Before this toy's chest can fold down, each arm must be pulled 20.5 mm out from the torso. The part wanted carries the arm and slides in the torso; the same part serves both sides, turned half round. Positions are for the pushed-in state: x outward from the torso's centre, y down the spine and z to the back, from the shoulder axis.

- Torso: outer wall at x = 16, inside ending at x = −14.8. The channel runs from y = 0.55 to 4.4, with z within ±2.6. In the front half, at negative z, only the spring finger bounds it toward +y inside the torso, and the slot through the outer wall is notched to y = 4.7 from z = −1.4 to 0. The other side's part uses the mirror channel at negative y.
- A rib in the back half, beyond z = 2.6, has its inner face at x = 8.95 and can serve as a stop.
- A spring finger in the front half presses toward −y at y = 4.05, from x = 7.4 to 12.6, up to z = −0.15. It has a 25° V-groove at x = 10, about 0.25 mm deep beyond y = 4.15.
- The arm grips a 6 mm ball at x = 24, y = z = 0, through a 4.2 mm neck slot, and pulls off at about 22 N.
- The part clicks at both ends of travel, well below that pull.
- Crosswise load on the ball: 50 N, pushed in.
- 400,000 a year.

The channel lies to one side of the shoulder axis, so the rod does too: 3.6 mm wide and 5 mm high, with the ball offset back onto the axis. Turned half round, a second rod passes the first, and one mould serves both arms. The flat section also keeps the rod from turning.

Acetal slides on the torso without lubricant. The 4 mm neck is 5 mm long to the ball's centre; 50 N gives 250 N mm and about 41 MPa round its 1.5 mm core.

A collar meets the torso wall when the rod is in, and a 2 mm high lug meets the rib when it is out. Two ridges, 20.5 mm apart and 0.3 mm high, drop into the finger's groove. Their 25° flanks let the rod slide before the arm comes off.

Below z = −1.1 the rod is cut back 0.6 mm. The finger is thus touched only near its tip, where it bends most easily.

The part in CadQuery (millimetres):

```python
"""Shoulder rod."""

import math
import cadquery as cq

DRAFT = math.tan(math.radians(1))
RIB = 1.1
PLAY = 0.05                                     # at a stop
SHOULDER_BALL = (6, 4)
BALL_BORE = 1.5
TORSO_W = 16
ROD_IN, ROD_OUT, ROD_H, ROD_END, ROD_LUG, ROD_TRAVEL, BALL_X = RIB / 2 + 0.02, 4.15, 2.5, -14, 2.4, 20.5, 24
ROD_FINGER = (7.4, 12.6, 1.6, -0.15)
ROD_COLLAR = TORSO_W + 3
ROD_RIDGE = 0.3
ROD_LAND = -1.1
ROD_RAMP = 25                                   # slope of the ridge's flanks: the rod slides before the arm leaves its ball


def block(x0, y0, z0, x1, y1, z1):
    return cq.Workplane("XY", origin=(x0, y0, z0)).box(x1 - x0, y1 - y0, z1 - z0, centered=False)


def ball_stud(x, root, ball):
    """A ball at x on a neck that starts at root."""
    d, neck = ball
    stem = cq.Workplane("YZ", origin=(root, 0, 0)).circle(neck / 2).extrude(x - root)
    return stem.union(cq.Workplane("YZ", origin=(x, 0, 0)).sphere(d / 2))


def ball_bore(end, mouth):
    """Cores out a ball and its neck along x."""
    r = BALL_BORE / 2
    return (
        cq.Workplane("XY")
        .polyline([(end, 0), (end, r), (mouth, r + DRAFT * (mouth - end)), (mouth, 0)])
        .close()
        .revolve(360, (0, 0), (1, 0))
    )


def rod_vee(travel, point, low, high):
    """A ridge of the rod or the groove of its finger, whose point lies so far outside the rod."""
    x, y = sum(ROD_FINGER[:2]) / 2 - travel, ROD_OUT + point
    run = 0.9 / math.tan(math.radians(ROD_RAMP))
    return (
        cq.Workplane("XY", origin=(0, 0, low))
        .polyline([(x, y), (x - run, y - 0.9), (x + run, y - 0.9)])
        .close()
        .extrude(high - low)
    )


def make_shoulder_rod():
    shoulder = TORSO_W + PLAY
    part = (
        cq.Workplane("XY")
        .polyline([
            (ROD_END, ROD_IN), (shoulder, ROD_IN), (shoulder, -2.2),
            (ROD_COLLAR, -2.2), (ROD_COLLAR, ROD_OUT), (ROD_END, ROD_OUT),
        ])
        .close()
        .extrude(ROD_H, both=True)
    )
    lug = (
        cq.Workplane("XY", origin=(ROD_END + 0.2, ROD_IN + 0.2, ROD_H))
        .rect(ROD_LUG - 0.2, ROD_OUT - ROD_IN - 0.4, centered=False)
        .extrude(2, taper=math.degrees(math.atan(DRAFT)))
    )
    part = part.union(lug)
    part = part.cut(block(ROD_END, ROD_OUT - 0.6, -ROD_H, ROD_FINGER[1] + 1, ROD_OUT, ROD_LAND))
    for travel in (0, ROD_TRAVEL):
        part = part.union(rod_vee(travel, ROD_RIDGE, ROD_LAND, -0.2))
    part = part.union(ball_stud(BALL_X, shoulder + 1, SHOULDER_BALL))
    return part.cut(ball_bore(ROD_COLLAR, BALL_X + SHOULDER_BALL[0]))


result = make_shoulder_rod()
```
